A lithium pouch cell lies flat on the circuit board that forms a small robot car's floor. This part fixes it there.

- Cell: 24 g with its protection board. The pouch is 38 × 30, but its long edges are rounded by 3 and one end by 1.2, so the flat underside is about 37 × 24.
- The board below is flat and free of parts and holes under the pouch.
- The cell's top must stay at least 5 mm below another board, which is 20 above the floor; the pouch is 10 thick.
- The cell must stay put when the car is turned over or knocked, and nothing hard may press into the pouch.
- A teacher must be able to replace the cell.
- 2,000 a year.

A pouch shouldn't be clamped or screwed, so I stick it down over a broad, soft area. Foam that is adhesive on both sides does this in one piece, and die-cutting suits so plain a shape.

The pad is 32 × 22, which keeps it inside the flat of the pouch on every side. No glue edge shows, and none lies under the rounded edges where it couldn't hold.

Its area is about 700 mm². A knock of 20 g pulls with 0.024 × 20 × 9.8 = 4.7 N, which is only 0.007 MPa on the adhesive. The cell mustn't be pulled or pried off, since bending can short a pouch inside and set it on fire. To replace it, a teacher unplugs it, saws through the foam under it with a strong thread, and sticks the new cell down on a new pad.

It is 1 mm thick, enough to take up small unevenness in the board. The cell's top then stands at 11, which leaves 9 below the upper board. The corners are rounded by 2, so that they don't lift first.

The part in build123d (millimetres):

```python
"""Tape."""

from build123d import *

TAPE_L, TAPE_W, TAPE_T, TAPE_CORNER = 32, 22, 1, 2

with BuildPart() as tape:
    with BuildSketch():
        RectangleRounded(TAPE_L, TAPE_W, TAPE_CORNER)
    extrude(amount=TAPE_T)

result = tape.part
```
